This is the wiping cloth of a robot that vacuums and mops, held by a sheet of tiny hooks under a flat plate. Seen from above, with the robot's centre as datum and +y to the rear, the hook sheet is a disc of radius 151 mm, cut off at x ±123 and at y 57, with front corners of 8 mm radius. The hooks' underside stands 3.2 mm above a hard floor. The robot's two drive wheels are sprung: of the 8 N that each carries, its spring takes 7 N. Water drips on to the cloth through two holes in the sheet, at x ±72, y 63. The cloth must press on the floor, spread the water, come off by hand for washing, and leave no hooks bare to scratch floors. One comes with each robot: 200,000 a year.

The cloth's pile does the holding: it clings to the hooks over all but its rim, so it needs no pockets or seams. The 5 mm rim is hardly wider than the cloth is thick, too short to fold under.

It is 4 mm thick in a gap of 3.2, so it is 0.8 mm too thick for its room, a fifth of its thickness. The wheels' springs leave at most 2 N to press it down, about 0.1 kPa over the 18,400 mm² under the hook sheet: the pile gives a little, and the robot's tail rises by the rest. That keeps it in contact on slightly uneven floors.

The outline follows the hook sheet but is 5 mm larger all round: radius 156, sides at x ±128, front edge at y 52. A rim of 1 mm would be too little to keep the hooks covered: a cloth put on 1° crooked is 2.2 mm out at its front corners, and a wash that shrinks it by 2% draws each side in by 2.6 mm. Together that is 4.8 mm, which the 5 mm rim covers; the fabric may shrink by 2% at most. Seen from above, the cloth still ends 7.5 mm inside the robot's round body and 6 mm behind its tyres. There are no holes in it, since the water has to soak into the fabric below the drips.

A flat piece with one outline is cut from sheet on a steel-rule die. The tool is cheap, and a change of fabric doesn't touch it.

The part in FreeCAD (millimetres):

```python
"""Mop cloth. 0.8 thicker than the room under the hook sheet: the weight that the wheels' springs don't carry presses it on the floor."""

import FreeCAD as App
import Part
from FreeCAD import Vector

MOP_X = 123
MOP_Y = 57
MOP_R = 151
CLOTH_T = 4
CLOTH_RIM = 5  # beyond the hook sheet, so that a crooked or shrunken cloth still covers the hooks


def rect(x0, x1, y0, y1, height, r):
    box = Part.makeBox(x1 - x0, y1 - y0, height, Vector(x0, y0, 0))
    corners = [e for e in box.Edges if e.BoundBox.ZLength > height / 2]
    return box.makeFillet(r, corners)


def mop(height, grow=0):
    disc = Part.makeCylinder(MOP_R + grow, height)
    return disc.common(rect(-MOP_X - grow, MOP_X + grow, MOP_Y - grow, 170, height, 8))


result = mop(CLOTH_T, CLOTH_RIM)
Part.show(result)
```
